- Closes the rod end of a 38.1 mm bore air cylinder and holds the whole cylinder in its housing. Datum: the shoulder on the housing's web, z rearward.
- Web: 4.76 mm thick, 19.10 mm hole. A 3/4-16 nut, 10.7 mm high, tightens against its front at 25 N·m. The housing's front face is at z = -19.05.
- Behind the web, a 44 mm seat 6.35 mm deep has a flat 18.6 mm from the axis to set the angle.
- Air enters through a 1/8 NPT fitting on that flat's side at z = 15.9, the centre of the round end of the housing's 28.6 mm wide slot.
- The tube starts at z = 25: bore 38.1 mm, wall 0.79 mm. It is rolled inward to hold; an O-ring 35 × 1.5 mm seals it. The piston stops at z = 34.
- Inside, from the front: bushing 14.34 × 19.05 mm long, rod seal 17.5 mm outside and 3.2 mm long, retaining washer 19.57 × 2.5 mm. The rod is 11.07 mm.
- 17 bar; 1,965 N pull; a blow of 0.13 J at each end of the stroke. 1,000 a year.

The bushing, seal and tube must share one axis, so their seats are turned in one chucking from 6061-T6 bar. The bore steps down from the inner face: 21 mm air room, then 19.5, 17.46 and 14.29 mm seats. Everything loads from one side, and the bushing stops on a 1.5 mm lip.

The nose is 17 mm long, with a 2.5 mm pilot that centres it in the web. Its thread relief is the weakest section: 16.9 mm outside, 14.29 mm inside, 64 mm². The nut gives about 6,560 N, so (6,560 + 1,965) / 64 = 133 MPa, about half of yield. The blow that ends retracting pulls on it too. Sprung only by the steel rod and tube, 130 kN/mm together, 0.13 J peaks at √(2 × 130 N·mm × 130,000 N/mm) = 5,800 N. Then (6,560 + 5,800) / 64 = 193 MPa, about 70% of yield. Corners of R1 soften the notch.

A milled flat 18.5 mm from the axis sets the angle and gives the port a level face. The port opens into the air room behind the retaining washer.

The tube rolls into a groove 3 mm wide and 0.9 mm deep, and the cap's rim is rolled over the tube's end. The program draws the rim after rolling. Turn it square at z = 25, as `rolled = False` gives it, or the tube won't go on. The O-ring groove, 35.7 mm across, squeezes the 1.5 mm cord by 0.3 mm.

CAD program (build123d, mm):

```python
"""Front cap, drawn after rolling. Origin: the shoulder that bears on the housing's web; the port looks along -X."""

from math import radians, tan
from build123d import *

IN = 25.4
EDGE = 0.4  # broken edges
NOSE_THREAD = (3 / 4 * IN, IN / 16, None)  # 3/4-16 UNF
PORT_THREAD = (10.05, IN / 27, 8.75)  # 1/8-27 NPSF, ASME B1.20.3: the straight port that seals on a 1/8 NPT fitting
BORE = 1.5 * IN
RECESS_DEPTH = 9 / 16 * IN
WEB = 3 / 16 * IN
CAP_X = RECESS_DEPTH + WEB  # the front cap's shoulder
SLOT_CENTRE = 1.375 * IN
TUBE_WALL = IN / 32
TUBE_D = BORE + 2 * TUBE_WALL
TUBE_LEAD, TUBE_LEAD_W = 1.5, 0.5  # 18 degrees; the tube's mouth is 0.4 wider than the free O-ring
TUBE_LAND = TUBE_WALL - TUBE_LEAD_W
JOINT_W = 3  # the cap's groove
JOINT_DEPTH, JOINT_WALL = 0.9, 0.57  # the wall thins as it is rolled in
NOTCH = 1.0  # left by the roller that turns the cap's lip over
LIP_CREST, LIP_DROP = 0.5, 0.1  # the lip covers the tube's lead-in
SHANK_L, SHANK_PRESS = 6, 0.03  # beyond the groove
SHANK_LEAD, SHANK_LEAD_ANGLE = 1.2, 20
ORING_GROOVE_D, ORING_GROOVE_W, ORING_LAND = 35.7, 2.1, 1.5
SPIGOT_L = JOINT_W + SHANK_L
ORING_AT = JOINT_W + ORING_LAND + ORING_GROOVE_W / 2
FRONT_BODY_L, CAP_CHAMFER = 25, 0.8
NOSE_L, NOSE_PILOT_L, NOSE_D = 17, 2.5, NOSE_THREAD[0]
NOSE_RELIEF_D, NOSE_RELIEF_W, NOSE_RELIEF_R, NOSE_CHAMFER = 16.9, 3, 1, 1.1
ROD_BORE, BUSH_SEAT, BUSH_L = 7 / 16 * IN, 9 / 16 * IN, 0.75 * IN
NOSE_LIP, ROD_CLEAR = 1.5, 12  # the bushing stops on this lip
SEAL_SECTION, SEAL_ROOM = IN / 8, 4
SEAL_SEAT = ROD_BORE + 2 * SEAL_SECTION
RETAINER_SEAT = 19.5
RETAINER_T = 2.5
CHAMBER_D = 21  # air room
PORT_AT = SLOT_CENTRE - CAP_X  # the side port lies in the middle of the slot's round end
PORT_FLAT, PORT_FLAT_L = 18.5, 22  # its flat, from the axis and from the shoulder
BUSH_AT = -NOSE_L + NOSE_LIP
SEAL_AT = BUSH_AT + BUSH_L
RETAINER_AT = SEAL_AT + SEAL_ROOM
DOWN = (Align.CENTER, Align.CENTER, Align.MAX)


def half_section(points):
    """The (radius, z) outline of a round piece, to revolve about Z."""
    with BuildSketch(Plane.XZ) as section:
        with BuildLine():
            Polyline(*points, close=True)
        make_face()
    return section.sketch


def chamfered_hole(diameter, depth, lead):
    """A flat-bottomed hole with a 45 degree lead-in, at each of the current locations."""
    Hole(diameter / 2, depth)
    Cone(diameter / 2, diameter / 2 + lead, lead, align=DOWN, mode=Mode.SUBTRACT)


def spigot_outline(shoulder, rolled):
    """A cap from its rim to its inner face: lip, rolling groove, shank, O-ring groove and lead-in."""
    rim, shank, floor = TUBE_D / 2, (BORE + SHANK_PRESS) / 2, BORE / 2 - JOINT_DEPTH
    near, far = ORING_AT - ORING_GROOVE_W / 2, ORING_AT + ORING_GROOVE_W / 2
    lip = [(rim, -NOTCH), (rim - NOTCH, -NOTCH), (rim - LIP_DROP, LIP_CREST),
           (floor + JOINT_WALL, TUBE_LEAD), (floor + TUBE_LAND, 0)] if rolled else [(rim, 0)]
    points = [*lip, (floor, 0), (floor, JOINT_W), (shank, JOINT_W),
              (shank, near), (ORING_GROOVE_D / 2, near), (ORING_GROOVE_D / 2, far), (shank, far),
              (shank, SPIGOT_L - SHANK_LEAD), (shank - SHANK_LEAD * tan(radians(SHANK_LEAD_ANGLE)), SPIGOT_L)]
    return [(r, shoulder + z) for r, z in points]


def front_cap_bore():
    """From the inner face to the nose: air room, retainer seat, seal seat, bushing seat, lip."""
    points, end = [], FRONT_BODY_L + SPIGOT_L
    for d, floor in ((CHAMBER_D, RETAINER_AT + RETAINER_T + EDGE), (RETAINER_SEAT, RETAINER_AT),
                     (SEAL_SEAT, SEAL_AT), (BUSH_SEAT, BUSH_AT)):
        points += [(d / 2 + EDGE, end), (d / 2, end - EDGE), (d / 2, floor)]
        end = floor
    return points + [(ROD_CLEAR / 2, BUSH_AT), (ROD_CLEAR / 2, -NOSE_L)]


rolled = True

nose, relief = NOSE_D / 2, NOSE_PILOT_L + NOSE_RELIEF_W
with BuildPart() as cap:
    revolve(half_section([
        (nose - NOSE_CHAMFER, -NOSE_L), (nose, -NOSE_L + NOSE_CHAMFER), (nose, -relief),
        (NOSE_RELIEF_D / 2, -relief), (NOSE_RELIEF_D / 2, -NOSE_PILOT_L),
        (nose, -NOSE_PILOT_L), (nose, 0),
        (TUBE_D / 2 - CAP_CHAMFER, 0), (TUBE_D / 2, CAP_CHAMFER),
        *spigot_outline(FRONT_BODY_L, rolled), *front_cap_bore(),
    ]), Axis.Z)
    # The neck carries the blow of retracting: its relief has round corners
    rings = cap.edges().filter_by(GeomType.CIRCLE)
    fillet(rings.filter_by(lambda ring: abs(2 * ring.radius - NOSE_RELIEF_D) < 0.01), NOSE_RELIEF_R)
    with Locations(Plane((0, 0, -NOSE_L), z_dir=(0, 0, -1))):
        chamfered_hole(ROD_CLEAR, NOSE_LIP, EDGE)
    # The flat that keys the cap in the housing, and the port for a 1/8 NPT fitting
    with Locations((-PORT_FLAT, 0, 0)):
        Box(TUBE_D, TUBE_D, PORT_FLAT_L, align=(Align.MAX, Align.CENTER, Align.MIN), mode=Mode.SUBTRACT)
    with Locations(Plane((-PORT_FLAT, 0, PORT_AT), z_dir=(-1, 0, 0))):
        chamfered_hole(PORT_THREAD[0], PORT_FLAT, EDGE)

result = cap.part
```
